Customers clamp their own milling motors in this plate, at the foot of the mill's tool column. The neck is 43 mm, the body up to 70 mm across and the mass 3 kg. Cutting adds 250 N in any direction, up to 80 mm below the plate. A bought hand lever with an M5 x 25 stud tightens the mount, sometimes with nothing in it.

Positions are (x, y) from the drive screw's axis, y rearward. The column above is 113 mm wide, from y -31 to 24, with M5 threads at (±38, -24) and (±48.5, -14). Its front has two T-slots for M5 nuts at x ±49.5, 5.5 mm wide at the mouth and 6 mm deep. The tool stands in front of it.

The plate keeps the screw's 19 mm bearing in a block with M3 threads at (±16, 0), adjustable by 0.4 mm; the screw's 6 mm tail stands out 3 mm at (0, 0) and must be reachable. A 5 mm switch pin stands at (-22.5, 11.8). Quantity: 500 yearly.

The tool should sit as close to the column as its body allows. I put the collar's axis 39 mm ahead of the column, which clears bodies up to 77 mm.

The plate is 10 mm 6061, laser-cut, with the collar bored to 43 mm afterwards. At the neck's root it is 71 mm wide. A cut along y, with the tool's weight, gives (250 x 85 + 30 x 39) / (71 x 10² / 6) = 19 MPa.

The collar has a 10.5 mm wall and is slit on one side. The stud crosses a lug beside it: 14 mm of clearance hole to the slit, then about 11 mm of thread. The slit is only 0.6 mm wide, so it closes before an empty collar is bent too far.

An 11 mm hole frees the screw's tail and still backs the bearing's outer ring. The block's screws sit in 3.8 mm holes with sunk heads, for adjustment from below. The column screws are countersunk.

The model, in FreeCAD:

```python
"""Tool plate."""

import math

import FreeCAD as App
import Part
from FreeCAD import Vector

CLEAR = {2: 2.4, 3: 3.4, 4: 4.5, 5: 5.5, 6: 6.6}
PITCH = {2: 0.4, 3: 0.5, 4: 0.7, 5: 0.8, 6: 1, 8: 1}
SUNK = {3: 6.9, 4: 9.2, 5: 11.4}  # countersinks for ISO 10642 heads
LEAD_IN = 0.5
SLOT_M5 = (5.5, 2, 8.6, 4)  # T-slot for DIN 562 M5 nuts: opening, lip, width, height
FLOAT = 0.4  # each way
HOLDER_SEAT = 15
END_BOLT, END_HOLE_D, END_GRIP, END_SEAT_D = 16, 11, 3, 6.3
SWITCH_T = 6.4
STRIKER_HOLE = 4.97
Z_STRIKER = (-22.5, HOLDER_SEAT - SWITCH_T / 2)
COLUMN_W = 113
COLUMN_FRONT = -31
COLUMN_REAR = 24
COLUMN_R = 3
COLUMN_SLOTS = 99
COLUMN_PORTS = [(-38, -24), (38, -24), (-48.5, -14), (48.5, -14)]
END_T = 10
COLLAR_D, COLLAR_Y, COLLAR_R = 43, -70, 32  # 43 mm Euro neck, for motors up to 77 across
LUG_X, LUG_L, CLAMP_X, SEAT_X, NOSE_R, SLIT_W, CLAMP_TAP = 39, 14, 32, 24, 4, 0.6, (28, 31)  # the slit shuts before an empty collar yields


def core(size):
    """The tap drill of a metric thread."""
    return size - PITCH[size]


def both(points):
    return [(side * p[0], *p[1:]) for side in (-1, 1) for p in points]


def line(*points):
    return Part.makePolygon([Vector(x, y, 0) for x, y in points])


def arc(*points):
    return Part.Arc(*[Vector(x, y, 0) for x, y in points]).toShape()


def rounded(part, points, r):
    """Fillets the upright edges of the plate at these points."""
    corners = [Vector(x, y, END_T / 2) for x, y in points]
    edges = [e for e in part.Edges if any(e.CenterOfMass.distanceToPoint(c) < 0.001 for c in corners)]
    return part.makeFillet(r, edges)


def drilled(part, places, d, depth):
    """Holes along -Z of each place."""
    return part.cut([Part.makeCylinder(d / 2, depth, origin, -z) for origin, z in places])


def tapped(part, places, size, thread, drill=None):
    part = drilled(part, places, size, thread)
    if drill:
        part = drilled(part, places, core(size), drill)
    return part


def countersunk(part, places, d, mouth, depth):
    """Holes with a 90 degree mouth: a screw's seat or a lead-in."""
    part = drilled(part, places, d, depth)
    return part.cut([Part.makeCone(mouth / 2, d / 2, (mouth - d) / 2, origin, -z) for origin, z in places])


def bored(part, places, d, depth):
    return countersunk(part, places, d, d + 2 * LEAD_IN, depth)


def on(z, points, way=1):
    """Places on the face at height z that looks along way * Z."""
    return [(Vector(x, y, z), Vector(0, 0, way)) for x, y in points]


def counterbored(part, places, d, seat_d, thick, grip):
    """Screw holes through a plate, with so much of it left under each head."""
    part = drilled(part, places, d, thick)
    return drilled(part, places, seat_d, thick - grip)


def end_seats(part, places, thick):
    return counterbored(part, places, 3 + 2 * FLOAT, END_SEAT_D, thick, END_GRIP)


def notch(x):
    """A notch in the column's front, in line with a T-slot."""
    r = SLOT_M5[0] / 2
    top = COLUMN_FRONT + SLOT_M5[1] + SLOT_M5[3]
    return [
        line((x - r, COLUMN_FRONT), (x - r, top - r)),
        arc((x - r, top - r), (x, top), (x + r, top - r)),
        line((x + r, top - r), (x + r, COLUMN_FRONT)),
    ]


def tool_plate_outline():
    """The outline with sharp corners."""
    seat = COLLAR_Y - LUG_L
    side = COLUMN_W / 2
    slot = COLUMN_SLOTS / 2
    r = SLOT_M5[0] / 2
    collar_end = (SEAT_X, COLLAR_Y - math.sqrt(COLLAR_R**2 - SEAT_X**2))
    return Part.Face(Part.Wire([
        *notch(-slot),
        line((-slot + r, COLUMN_FRONT), (-COLLAR_R, COLUMN_FRONT), (-COLLAR_R, COLLAR_Y)),
        arc((-COLLAR_R, COLLAR_Y), (0, COLLAR_Y - COLLAR_R), collar_end),
        line(collar_end, (SEAT_X, seat), (LUG_X, seat), (LUG_X, COLUMN_FRONT), (slot - r, COLUMN_FRONT)),
        *notch(slot),
        line(
            (slot + r, COLUMN_FRONT),
            (side, COLUMN_FRONT),
            (side, COLUMN_REAR),
            (-side, COLUMN_REAR),
            (-side, COLUMN_FRONT),
            (-slot - r, COLUMN_FRONT),
        ),
    ]))


END_BOLTS = both([(END_BOLT, 0)])
CLAMP_HOLE = (Vector(CLAMP_X, COLLAR_Y - LUG_L, END_T / 2), Vector(0, -1, 0))

plate = tool_plate_outline().extrude(Vector(0, 0, END_T))
plate = rounded(plate, both([(COLUMN_W / 2, COLUMN_FRONT), (COLUMN_W / 2, COLUMN_REAR)]), COLUMN_R)
plate = rounded(plate, [(-COLLAR_R, COLUMN_FRONT), (LUG_X, COLUMN_FRONT)], NOSE_R)
plate = rounded(plate, [(SEAT_X, COLLAR_Y - LUG_L)], COLUMN_R)
plate = rounded(plate, [(LUG_X, COLLAR_Y - LUG_L)], 1)

plate = bored(plate, on(END_T, [(0, COLLAR_Y)]), COLLAR_D, END_T)
plate = plate.cut(Part.makeBox(LUG_X, SLIT_W, END_T, Vector(0, COLLAR_Y - SLIT_W / 2, 0)))
plate = drilled(plate, [CLAMP_HOLE], CLEAR[5], LUG_L)
plate = tapped(plate, [CLAMP_HOLE], 5, *CLAMP_TAP)
plate = drilled(plate, on(END_T, [(0, 0)]), END_HOLE_D, END_T)
plate = end_seats(plate, on(0, END_BOLTS, -1), END_T)
plate = drilled(plate, on(END_T, [Z_STRIKER]), STRIKER_HOLE, END_T)
plate = countersunk(plate, on(0, COLUMN_PORTS, -1), CLEAR[5], SUNK[5], END_T)

result = plate
Part.show(result)
```
